Body of the right-hand progressive cavity pump in a two-component head. Epoxy at 20 bar enters from the front through a G1/8 hose fitting, 56.3 mm up. Datum: lower face on the pump's axis, x outward.

- Below: a 35 mm end piece with M3 screws at (11, 0) and (−4.5, ±9.5). A 12 mm sleeve reaches 17 mm up; its rubber stator, a 7 mm hexagon, thrusts upward. An M3 cone-point screw from the rear keys the sleeve at 4 mm.
- Inside: the rotor sweeps 4.9 mm, and its head, from 18.5 mm up, 5.4 mm.
- Above, at 64 mm: a seal housing with a 13 mm spigot and four M3 screws at 13.5 mm radius, on the diagonals.
- Behind: a pad 30 mm wide, its face 9.5 mm from the axis, its top edge at 48.8 mm, with an M5 thread at x = −11, 35.6 mm up. The pad must also stop the pump turning.
- Beside: a mirrored pump; the axes meet 44.5 mm below at 32°.

The chamber must be bleedable. 200 a year.

Nearly everything lies on one axis, so I turn it from 35 mm 6061 bar and mill the rest. The 12 mm sleeve bore ends at a 5.5 mm throat. That clears the rotor's sweep by 0.3 mm a side and leaves a shoulder to take the stator's thrust. Above it a 10 mm chamber gives the orbiting rotor head room and feeds resin all round.

Front and rear are flat at 14.5 mm from the axis, with recesses to 9.5 mm. The rear recess sits on the pad, and its upper shoulder on the pad's top edge keeps the pump from turning about its single M5. The chamber's thinnest wall, beside the fixing holes, is 3.2 mm. That is thick for a 5 mm radius, so 20 bar makes only 2 × (8.2² + 5²) / (8.2² − 5²) = 4.4 MPa at the bore.

The inner flank is cut along the middle plane over the lowest 17 mm, where the two pumps would overlap. An M4 bleed hole with a 9.5 mm sealing face enters near the chamber's top, on the inner flank. The pump leans 16° outward, so that flank is the high one. On the outer flank the hole's mouth would lie 4.5 mm under the chamber's inner top corner, and bled upright the chamber would keep about 0.2 ml of air. Here the mouth lies 1.9 mm under that corner and about 0.04 ml stays, which 20 bar presses to 0.002 ml. So the pump is bled as it stands in the head. The hole is turned 20° to the front, where a straight 3 mm key passes the other pump with 2 mm to spare. There its mouth just runs into the inlet's at the chamber wall. Both carry the same resin, but the thin edge between them must be deburred, or slivers of it reach the stator. What comes out runs down between the pumps, so a cloth goes under the screw. A second 5.5 mm hole goes through on the outer side.

The part in CadQuery (millimetres):

```python
"""Pump housing right."""

from math import cos, hypot, radians, sin, tan
import cadquery as cq

PITCH = {2.5: 0.45, 3: 0.5, 4: 0.7, 5: 0.8, 6: 1}  # ISO metric coarse
CLEAR = {2.5: 2.9, 3: 3.4, 4: 4.5, 5: 5.5, 6: 6.6}
POINT = 118  # drill point
BREAK, LEAD_IN = 0.3, 0.5


class Tap:
    """A tapped hole: thread, depth of thread, depth of the drill's full diameter, pitch if it is not coarse, and whether its floor is flat."""

    def __init__(self, d, depth, drilled, fine=0, flat=False):
        self.d = d
        self.depth = depth
        self.drilled = drilled
        self.fine = fine
        self.flat = flat

    @property
    def pitch(self):
        return self.fine or PITCH[self.d]

    @property
    def core(self):
        return round((self.d - self.pitch) * 20) / 20


def bevelled(corners):
    """The corners of a closed outline (diameter, z, chamfer) as (radius, z), with each chamfer worked out."""
    spots, out = [(c[0] / 2, c[1]) for c in corners], []
    for k, (r, z) in enumerate(spots):
        size = corners[k][2] if len(corners[k]) > 2 else 0
        for r1, z1 in (spots[k - 1], spots[(k + 1) % len(spots)]) if size else ((r, z),):
            share = size / hypot(r1 - r, z1 - z) if size else 0
            out.append((r + (r1 - r) * share, z + (z1 - z) * share))
    return out


def turned_part(corners):
    """The outline revolved about the z axis."""
    return cq.Workplane("XZ").polyline(bevelled(corners)).close().revolve(360, (0, 0, 0), (0, 1, 0))


def drill_tip(d):
    return d / 2 / tan(radians(POINT / 2))


def tapped(tap):
    core = [(tap.core, -tap.depth), (tap.core, -tap.drilled), (0, -tap.drilled - (0 if tap.flat else drill_tip(tap.core)))]
    return turned_part([(0, 1), (tap.d, 1), (tap.d, -tap.depth), *core]).val()


def facing(point, normal):
    """A place on a face, with z pointing out of it."""
    return cq.Location(cq.Plane(origin=point, normal=normal))


def turned(x, z, angle):
    """The point (x, z) of a frame that leans to the right by the angle."""
    return x * cos(radians(angle)) + z * sin(radians(angle)), z * cos(radians(angle)) - x * sin(radians(angle))


FRONT = (0, -1, 0)
REAR = (0, 1, 0)
RIGHT = (1, 0, 0)
UP = (0, 0, 1)
DOWN = (0, 0, -1)
V_ANGLE, APEX = 16, -15.5  # lean of each pump, and where their axes meet: 44.5 below this part, but counted here from the head's datum, as FIX_Z is
END_L = 13
HOUSING_L = 64
S_END = 31.5
S_HOUSING = S_END + END_L
BODY_D = 35
FLAT_Y, RECESS_Y = 14.5, 9.5
MITRE_GAP = 0.1  # between the two pumps
STATOR_LEAD = 12
STAGES = 2
STATOR_L = STAGES * STATOR_LEAD
SLEEVE_D = 12
SLEEVE_IN_END = 7
KEY_Z = 4
CHAMBER_D = 10
CHAMBER_Z = 19.3
THROAT_D = 5.5
SEAT_D = 13
SEAT_L = 2
RECESS_FROM, RECESS_TO, RAMP_ANGLE = 10.3, 48.8, 41
INLET_Z, INLET = 56.3, Tap(9.73, 8, 12.5, 0.907)  # G1/8 to ISO 228
BLEED_Z = 58.5
BLEED_ANGLE = 200  # from the outer flank: on the inner one, which is the high one, and 20 to the front for the key
BLEED_SEAT = 16.8
BLEED_SEAT_D = 9.5
BLEED_TAP = Tap(4, 8.5, 12.5)
FIX_X, FIX_Z = (11.5, 34.5), 64.5
FIX_HOLES = [turned(x, FIX_Z - APEX, -V_ANGLE) for x in FIX_X]
TIE_R = 13.5
TIE_TAP = Tap(3, 8, 10)
TIE_HOLES = [turned(0, TIE_R, 45 + 90 * k) for k in range(4)]
END_HOLES = [(11, 0), (-4.5, 9.5), (-4.5, -9.5)]
END_TAP = Tap(3, 6, 7.5)
KEY_TAP = Tap(3, 9.5, 11)
HOUSING_SECTION = [
    (SLEEVE_D, 0, LEAD_IN), (BODY_D, 0, BREAK), (BODY_D, HOUSING_L, BREAK), (SEAT_D, HOUSING_L, BREAK), (SEAT_D, HOUSING_L - SEAT_L), (CHAMBER_D, HOUSING_L - SEAT_L),
    (CHAMBER_D, CHAMBER_Z), (THROAT_D, CHAMBER_Z - drill_tip(CHAMBER_D - THROAT_D)), (THROAT_D, STATOR_L - SLEEVE_IN_END), (SLEEVE_D, STATOR_L - SLEEVE_IN_END)]


def on_leg(s=0):
    """The place at s on the right pump's axis, from the apex."""
    return cq.Location((0, 0, APEX)) * cq.Location((0, 0, 0), (0, 1, 0), V_ANGLE) * cq.Location((0, 0, s))


def beyond_mitre(s):
    """The space past the plane between the two pumps, seen from a piece that starts at s on the right one."""
    space = cq.Workplane("YZ", origin=(MITRE_GAP / 2, 0, 0)).rect(4 * HOUSING_L, 4 * HOUSING_L).extrude(-BODY_D)
    return space.val().moved(on_leg(s).inverse)


ramp = (FLAT_Y - RECESS_Y) * tan(radians(RAMP_ANGLE))

# flats and recesses, front and rear; the rear recess sits on the pad
flat = (
    cq.Workplane("YZ")
    .polyline([(FLAT_Y, 0), (BODY_D, 0), (BODY_D, HOUSING_L), (FLAT_Y, HOUSING_L), (FLAT_Y, RECESS_TO), (RECESS_Y, RECESS_TO),
               (RECESS_Y, RECESS_FROM), (FLAT_Y, RECESS_FROM - ramp)])
    .close()
    .extrude(BODY_D, both=True)
)
fix_holes = (
    cq.Workplane("XZ")
    .pushPoints([(x, s - S_HOUSING) for x, s in FIX_HOLES])
    .circle(CLEAR[5] / 2)
    .extrude(BODY_D, both=True)
)
housing = (
    turned_part(HOUSING_SECTION)
    .cut(flat)
    .cut(flat.mirror("XZ"))
    .cut(beyond_mitre(S_HOUSING))
    .cut(fix_holes)
)

housing = housing.cut(tapped(INLET).moved(facing((0, -FLAT_Y, INLET_Z), FRONT)))

bleed = cq.Location((0, 0, 0), (0, 0, 1), BLEED_ANGLE) * facing((BLEED_SEAT, 0, BLEED_Z), RIGHT)
bleed_seat = cq.Workplane("XY").circle(BLEED_SEAT_D / 2).extrude(2).val()
housing = housing.cut(bleed_seat.moved(bleed)).cut(tapped(BLEED_TAP).moved(bleed))

for x, y in TIE_HOLES:
    housing = housing.cut(tapped(TIE_TAP).moved(facing((x, y, HOUSING_L), UP)))
for x, y in END_HOLES:
    housing = housing.cut(tapped(END_TAP).moved(facing((x, y, 0), DOWN)))
housing = housing.cut(tapped(KEY_TAP).moved(facing((0, FLAT_Y, KEY_Z), REAR)))

result = housing
```
